A robot carries hot springs on a mandrel. This part joins the robot's wrist to the mandrel's face plate. Heights are in mm from the wrist's face.
- Wrist: ISO 9409-1-160-6-M10, so a 100 pilot bore, six M10 threads on a 160 circle from 45°, and a 10 mm dowel on it at 15°.
- Face plate: at height 165, with a 90 pilot bore and six M12 screws on a 114 circle from 0°.
- A clamp hangs behind the face plate, down to height 67 and in to radius 76.
- A hose bracket is held by two M8 screws at radius 86, at 65° and 85°, on a face at 20.
- The tool weighs 70 kg, centred 430 out; allow three times that for jerks.
- Insulation keeps the worst heat away.

The clamp needs clear space behind the face plate, so the shape is a slim barrel on a flange. All its faces are round, and it is turned from thick-walled 6061-T6 tube, which keeps weight off the wrist.

The flange is 200 mm across and 20 mm thick. The barrel is 138 mm outside, 7 mm clear of the clamp, and 20 mm washers under the M10 heads just clear it by 1 mm.

Bending hardly matters. 70 x 9.81 x 0.43 x 3 = 890 Nm on a section modulus of 229 cm³ gives 4 MPa. The 29 mm wall is there for the M12 threads, which go 28 mm deep because aluminium needs more turns than steel.

A 6 mm spigot at each end centres the wrist and the face plate. The dowel hole is reamed, so the adapter goes onto the wrist at one angle only. The face plate needs a dowel too: with only its round spigot and six even screws, it and its clamp would fit the barrel at six angles, 60° apart. So the barrel has a reamed hole, 16 mm deep, at 30° on the 114 circle. An 8 mm dowel, 24 mm long, is pressed 12 mm into it. The face plate's designer is asked for an 8.1 mm hole through the plate at the same place; the 0.1 mm lets the plate slide onto dowel and spigot together.

The part in CadQuery (millimetres):

```python
"""Tool adapter."""

import cadquery as cq

DISC_D = 200
DISC_PCD = 160
DISC_PILOT = 100
ADAPTER_L, ADAPTER_FLANGE, ADAPTER_D, ADAPTER_BORE, ADAPTER_PCD = 165, 20, 138, 80, 114
FACE_PILOT = 90
PITCH = {3: 0.5, 4: 0.7, 5: 0.8, 6: 1, 8: 1.25, 10: 1.5, 12: 1.75, 14: 1.5, 16: 2, 20: 2.5, 24: 3, 32: 1.5}
TAP_DRILL = {3: 2.5, 4: 3.3, 5: 4.2, 6: 5, 8: 6.8, 10: 8.5, 12: 10.2, 14: 12.5, 16: 14, 20: 17.5, 24: 21, 32: 30.5}
CLEARANCE = {3: 3.4, 4: 4.5, 5: 5.5, 6: 6.6, 8: 9, 10: 11, 12: 13.5, 16: 17.5, 20: 22, 24: 26}
PLAY, WIDE_PLAY = 0.04, 0.2  # PLAY comes off the diameter of the face plate's spigot, half of WIDE_PLAY off that of the wrist's


def spin(profile):
    """Revolves an (r, z) profile about the z axis."""
    return cq.Workplane("XZ").polyline(profile).close().revolve(360, (0, 0, 0), (0, 1, 0))


def drill(places, d, depth):
    """Blind holes down -z of each place, depth measured to the drill's point."""
    cutter = spin([(0, 0), (0, -depth), (d / 2, 0.3 * d - depth), (d / 2, 0)]).val()
    return places.eachpoint(lambda place: cutter.moved(place), useLocalCoordinates=True, combine="cut")


HOSE_ARM_ANGLE = 75
HOSE_ARM_PCD = 172
ADAPTER_PROFILE = [(ADAPTER_BORE / 2, -6), (DISC_PILOT / 2 - 1, -6), ((DISC_PILOT - WIDE_PLAY / 2) / 2, -5), ((DISC_PILOT - WIDE_PLAY / 2) / 2, 0), (DISC_D / 2, 0), (DISC_D / 2, ADAPTER_FLANGE), (ADAPTER_D / 2, ADAPTER_FLANGE),
                   (ADAPTER_D / 2, ADAPTER_L), ((FACE_PILOT - PLAY) / 2, ADAPTER_L), ((FACE_PILOT - PLAY) / 2, ADAPTER_L + 5), (FACE_PILOT / 2 - 1, ADAPTER_L + 6), (ADAPTER_BORE / 2, ADAPTER_L + 6)]

part = spin(ADAPTER_PROFILE)

# Flange: disc screws, disc dowel and hose arm screws
# Threads are drawn at their major diameter; blind ones are drilled three pitches deeper
flange = cq.Vector(0, 0, ADAPTER_FLANGE)
part = (
    part.copyWorkplane(cq.Workplane("XY", origin=flange))
    .polarArray(DISC_PCD / 2, 45, 360, 6)
    .hole(CLEARANCE[10], ADAPTER_FLANGE)
    .polarArray(DISC_PCD / 2, 15, 360, 1)
    .hole(10, ADAPTER_FLANGE)
    .polarArray(HOSE_ARM_PCD / 2, HOSE_ARM_ANGLE - 10, 20, 2)
    .hole(8, ADAPTER_FLANGE)
)

# Face: plate screws and dowel
part = part.copyWorkplane(cq.Workplane("XY", origin=(0, 0, ADAPTER_L)))
part = drill(part.polarArray(ADAPTER_PCD / 2, 0, 360, 6), TAP_DRILL[12], 28 + 3 * PITCH[12] + 0.3 * TAP_DRILL[12])
part = part.polarArray(ADAPTER_PCD / 2, 0, 360, 6).hole(12, 28)
part = drill(part.polarArray(ADAPTER_PCD / 2, 30, 360, 1), 8, 16)  # lets the face plate on at one angle only

result = part
```
